A humanoid's chest frame stands between two upright plates 94 mm apart, and this is the front one, its inner face 47 mm ahead of the waist joint's centre, from which x (sideways) and z (up) count in mm. Behind it, M4 threads wait at x ±30 and ±44, z 51 and 77 (waist drives), at ±85.2/343.8, ±87.4/317.9, ±71.2/342.6 and ±73.5/316.7 (shoulder drives, 120 N m each) and at ±26/366 (neck), and M3 threads at ±42, z 113 and 279.4 (battery rails) and ±23/168 (battery socket). In front go a computer with M4 threads at ±37.5, z 234.5 and 309.5, a circuit board with M3 holes at ±40, z 133 and 203, a loudspeaker with M3 holes at ±22/343 and a cover with screw posts at ±58, z 200 and 262; cables pass at 0/98, 0/168 and ±61/300; 300 a year.

Almost everything in the chest meets this plate, so it is mostly a hole pattern. A flat laser-cut blank suits that at 300 a year; countersinks and threads follow on a drill.

Each shoulder drive twists the two plates with 120 / 0.094 = 1.3 kN, or 320 N on each of its four screws. Stainless steel 304, 4 mm thick, leaves 1.85 mm under an M4 countersink and takes M3 threads for the board and loudspeaker that bear repeated service. It needs no coating. The plate weighs about 1.5 kg, a kilogram more than aluminium of the same thickness.

The outline is 100 mm wide at the waist and 188 mm at the shoulders. Screws into the frame are flush in front. The computer's threads face the plate, so its four screws come from behind and are countersunk there. Cables get 18 mm holes.

The part in FreeCAD (millimetres):

```python
"""Torso front plate."""

import math
import FreeCAD as App
import Part
from FreeCAD import Vector

CLEARANCE = {2: 2.4, 2.5: 2.9, 3: 3.4, 4: 4.5, 5: 5.5, 6: 6.6}  # ISO 273, medium
SUNK_HEAD = {2: 3.8, 2.5: 4.7, 3: 5.5, 4: 8.4, 5: 9.3, 6: 11.3}  # ISO 14581
LEFT, RIGHT = 1, -1
X, Y = Vector(1, 0, 0), Vector(0, 1, 0)
SHOULDER = Vector(168, 0, 338)
SHOULDER_CANT, SHOULDER_REACH = 5, 54
WAIST_FACE = Vector(72, 0, 64)
TORSO_PAD = (47, 18, 22, 48)
TORSO_PAD_SCREWS = [(x, depth) for x in (-13, 13) for depth in (28, 42)]
TORSO_PLATE = 4
TORSO_OUTLINE = [(50, 45, 5), (50, 100, 10), (74, 122, 10), (84, 270, 20), (94, 310, 10), (92, 352, 8), (34, 373, 8)]  # x, z
CHEST_POSTS = [(x, z) for z in (200, 262) for x in (-58, 58)]
BATTERY_Z = (116, 276)
SHELF = 6
SHELF_SCREW = 42
COMPUTER_Z = 272
COMPUTER_SCREWS = 75
POWER_BOARD_Z = 168
POWER_BOARD_SCREWS = (80, 70)
SPEAKER_Z = 343
SPEAKER_SCREWS = 44
SOCKET_Z = 168
SOCKET_SCREWS = 46
LOOM_HOLE, LOOM_HOLES = 18, [(0, 98), (-61, 300), (61, 300)]
DECK_Z = (361, 371)
DECK_SCREW = 26


def sin(degrees):
    return math.sin(math.radians(degrees))


def cos(degrees):
    return math.cos(math.radians(degrees))


def drill(shape, y, into, points, section):
    """The shape with holes of that (diameter, depth) section, going in from y at the (x, z) points."""
    steps = []
    for (d, start), (end_d, end) in zip(section, section[1:]):
        if d == end_d:
            steps.append(Part.makeCylinder(d / 2, end - start, into * start, into))
        else:
            steps.append(Part.makeCone(d / 2, end_d / 2, end - start, into * start, into))
    cutter = steps[0]
    for step in steps[1:]:
        cutter = cutter.fuse(step)
    return shape.cut([cutter.translated(Vector(x, y, z)) for x, z in points])


def plain(d, depth):
    return [(d, 0), (d, depth)]


def sunk(size, depth):
    """Hole for a countersunk screw, whose head ends 0.2 under the face."""
    mouth = SUNK_HEAD[size] + 0.4
    return [(mouth, 0), (CLEARANCE[size], (mouth - CLEARANCE[size]) / 2), (CLEARANCE[size], depth)]


def outline(corners, y):
    """Face at y within the (x, z) corners; the third number rounds that corner."""
    points = [Vector(x, y, z) for x, z, radius in corners]
    arcs = []
    for before, here, after, corner in zip(points[-1:] + points, points, points[1:] + points, corners):
        back, on = (before - here).normalize(), (after - here).normalize()
        half, radius = math.degrees(back.getAngle(on)) / 2, corner[2]
        start, end = (here + leg * (radius * cos(half) / sin(half)) for leg in (back, on))
        middle = here + (back + on).normalize() * (radius / sin(half) - radius)
        arcs.append((start, middle, end))
    edges = []
    for arc, following in zip(arcs, arcs[1:] + arcs):
        edges.append(Part.Arc(*arc).toShape())
        edges.append(Part.LineSegment(arc[2], following[0]).toShape())
    return Part.Face(Part.Wire(edges))


def symmetric(corners):
    """The corners of one half, and their mirror images."""
    return corners + [(-u, *rest) for u, *rest in corners[::-1]]


def across(side, vector):
    """The vector as it is on that side of the robot."""
    return Vector(side * vector.x, vector.y, vector.z)


SHOULDER_AXIS = Vector(cos(SHOULDER_CANT), 0, sin(SHOULDER_CANT))
SHOULDER_FACE = SHOULDER - SHOULDER_AXIS * SHOULDER_REACH


def pad_points(origin, axis, screws, sides=(LEFT, RIGHT)):
    """(x, z) of the screws that hold those collars between two plates."""
    spots = []
    for side in sides:
        out = across(side, axis)
        down = Y.cross(out) * side
        spots += [across(side, origin) + down * x - out * depth for x, depth in screws]
    return [(p.x, p.z) for p in spots]


def square(x, z, width, height=None):
    return [(x + i * width / 2, z + k * (height or width) / 2) for i in (-1, 1) for k in (-1, 1)]


def pair(x, z, span):
    return [(x - span / 2, z), (x + span / 2, z)]


TORSO_SCREWS = pad_points(WAIST_FACE, X, TORSO_PAD_SCREWS) + pad_points(SHOULDER_FACE, SHOULDER_AXIS, TORSO_PAD_SCREWS) + pair(0, sum(DECK_Z) / 2, 2 * DECK_SCREW)
SHELF_LEVELS = (BATTERY_Z[0], BATTERY_Z[1] + 0.4)
SHELF_SCREWS = pair(0, SHELF_LEVELS[0] - SHELF / 2, 2 * SHELF_SCREW) + pair(0, SHELF_LEVELS[1] + SHELF / 2, 2 * SHELF_SCREW)

inside, outside = -TORSO_PAD[0], -(TORSO_PAD[0] + TORSO_PLATE)
plate = outline(symmetric(TORSO_OUTLINE), outside).extrude(Y * TORSO_PLATE)
plate = drill(plate, outside, Y, TORSO_SCREWS, sunk(4, TORSO_PLATE))
plate = drill(plate, outside, Y, SHELF_SCREWS + pair(0, SOCKET_Z, SOCKET_SCREWS), sunk(3, TORSO_PLATE))
plate = drill(plate, inside, Y * -1, square(0, COMPUTER_Z, COMPUTER_SCREWS), sunk(4, TORSO_PLATE))
plate = drill(plate, outside, Y, CHEST_POSTS, plain(CLEARANCE[3], TORSO_PLATE))
plate = drill(plate, outside, Y, square(0, POWER_BOARD_Z, *POWER_BOARD_SCREWS) + pair(0, SPEAKER_Z, SPEAKER_SCREWS), plain(3, TORSO_PLATE))
plate = drill(plate, outside, Y, LOOM_HOLES + [(0, SOCKET_Z)], plain(LOOM_HOLE, TORSO_PLATE))

result = plate
Part.show(result)
```
